The belt drive of a robot vacuum's brush roller sits in an open case. This part closes it and steadies two shafts.

Datum: roller axis; u backwards, v up, z outward from the motor's face; mm.

- Case rim at z 14.8, drawn tight round radii of about 15.3 at (0, 0), 12 at (-25.3, 14.6), 13 at (-35.6, 20.6) and 2.4 at each screw.
- Bosses for 2.2 screws: (-2.9, 16.3), (-15.5, -5.6), (-43.9, 25.3).
- Idler at (-25.3, 14.6): ends at z 13.2, on a fixed 2 mm pin that ends at z 16.
- Roller pulley at (0, 0): ends at z 14.1, with a 3.1 bore down to z 6.6 for a pin 3 × 12 that this part holds. The belt runs at z 6.6 to 12.6.
- Belt pull 13 N at peak, plus preload; 1,000 rpm at the roller.
- Room: z 21 ahead of u -32; z 19.5 below v -3.6, where the chassis floor comes when the robot is lifted and the brush deck hangs.
- Dust and hair outside; 100,000 a year.

Two shafts rely on this cover, so it needs stiffness and seats that don't creep. I mould it in nylon with 30% glass.

It is a 2 mm plate that follows the case's rim, with three clearance holes of 2.4 mm. A plate this thin can't hold a pin, so each shaft gets a boss.

The pulley's pin is pressed 4.5 mm deep into a blind seat of 2.98 mm. Its boss is 7 mm across inside the plate and 6 mm outside, where it rises to z 19.8. Of the other 7.5 mm of pin, 7.3 mm reach into the pulley, past the middle of the belt, so the belt's pull hardly tilts it.

The idler's pin already stands in the case. Its seat here is 2.02 mm, an easy fit, in a boss that starts at z 13.4 and keeps 1.1 mm of material beyond the seat.

Both inner bosses stop 0.2 mm short of the parts that turn. Both seats are blind, so hair can't enter along the pins.

The pulley's boss is slimmer outside because it passes z 19.5 by 0.3 mm, and so stands over the chassis floor. At 7 mm across, its lower edge would clear the floor by less than 0.1 mm when the deck hangs, which the play in the deck's hinges uses up. At 6 mm it clears the floor by over 0.5 mm, and 1.5 mm of wall is left round the pin.

The model, in CadQuery:

```python
"""Drive cover. The roller's axis stands at (8, 20) here: x is u + 8, y is v + 20, and z is as in the brief."""

import math
import cadquery as cq

LEFT, RIGHT = -1, 1
SIDES = (LEFT, RIGHT)
WALL = 2
DRAFT = 0.5
SMALL_CLEAR = 2.4
PINION_TEETH = 12
ROLLER_STAGE = (0.5, 36)
GEAR_PIN = 2
PIN_PRESS = 0.02
ROLLER = (8, 20)
DRIVE_ANGLE = 150
BELT_CENTRES = 29.16
BELT_W = 6
BELT_AT = 6.6
DRIVE_DEPTH = 14.8


def tan(degrees):
    return math.tan(math.radians(degrees))


def polar(r, degrees, about=(0, 0)):
    return about[0] + r * math.cos(math.radians(degrees)), about[1] + r * math.sin(math.radians(degrees))


def bearing(a, b):
    """The direction from a to b."""
    return math.degrees(math.atan2(b[1] - a[1], b[0] - a[0]))


def centres(stage):
    return stage[0] * (stage[1] + PINION_TEETH) / 2


IDLER = polar(BELT_CENTRES, DRIVE_ANGLE, ROLLER)
DRIVE_MOTOR = polar(centres(ROLLER_STAGE), DRIVE_ANGLE, IDLER)
DRIVE_SCREWS = [polar(16.5, DRIVE_ANGLE + s * 50, ROLLER) for s in SIDES] + [polar(9.5, DRIVE_ANGLE, DRIVE_MOTOR)]


def hull(*circles):
    """The outline of a band drawn tight round circles (centre, radius)."""
    def leaves(a, b):
        d = math.dist(a[0], b[0])
        return bearing(a[0], b[0]) - math.degrees(math.acos((a[1] - b[1]) / d)) if d > abs(a[1] - b[1]) else None

    here, angle = max(circles, key=lambda c: c[0][0] + c[1] + 0.001 * c[0][1]), 0.06
    runs = []
    while True:
        turn, then = min((((leaves(here, c) - angle) % 360, c) for c in circles if leaves(here, c) is not None), key=lambda t: t[0])
        if angle + turn > 360.06:
            break
        angle += turn
        runs.append((here, then, angle))
        here = then
    first, _, angle = runs[0]
    outline = cq.Workplane("XY").moveTo(*polar(first[1], angle, first[0]))
    for (_, b, angle), (_, _, next_angle) in zip(runs, runs[1:] + runs[:1]):
        arc = (next_angle - angle) % 360
        start, middle, end = (polar(b[1], angle + arc * k / 2, b[0]) for k in range(3))
        outline = outline.lineTo(*start).threePointArc(middle, end)
    return outline.close()


def rod(at, z0, z1, d):
    return cq.Workplane("XY", origin=(*at, z0)).circle(d / 2).extrude(z1 - z0)


def post(at, z0, z1, d, draft=DRAFT):
    """A drafted boss from its root z0 to its tip z1, where it is d across."""
    return turned([(0, z0), (d / 2 + (z1 - z0) * tan(draft), z0), (d / 2, z1), (0, z1)], at)


def pilot(at, z0, z1, d, lead=0.3):
    """A hole from its mouth z0, with a lead-in."""
    return turned([(0, z0), (d / 2 + lead, z0), (d / 2, z0 + lead), (d / 2, z1), (0, z1)], at)


def turned(profile, at):
    """A profile of (radius, z) revolved about z."""
    return cq.Workplane("XZ", origin=(*at, 0)).polyline(profile).close().revolve(360, (0, 0, 0), (0, 1, 0))


def drive_outline(inset=0):
    return hull((ROLLER, 15.6 - inset), (IDLER, 12.3 - inset), (DRIVE_MOTOR, 13.3 - inset), *((at, 2.7 - inset) for at in DRIVE_SCREWS))


cover = (
    drive_outline(0.2).extrude(WALL).translate((0, 0, DRIVE_DEPTH))
    .union(rod(IDLER, BELT_AT + BELT_W + 0.8, DRIVE_DEPTH + WALL + 0.4, 5))
    .union(post(ROLLER, DRIVE_DEPTH, DRIVE_DEPTH + WALL + 3, 6))  # slim, to clear the chassis floor
    .union(rod(ROLLER, DRIVE_DEPTH - 0.5, DRIVE_DEPTH, 7))
    .cut(cq.Workplane("XY").pushPoints(DRIVE_SCREWS).circle(SMALL_CLEAR / 2).extrude(20))
    .cut(pilot(IDLER, BELT_AT + BELT_W + 0.8, 16.1, GEAR_PIN + 0.02))
    .cut(pilot(ROLLER, DRIVE_DEPTH - 0.5, DRIVE_DEPTH + WALL + 2, 3 - PIN_PRESS))
)

result = cover
```
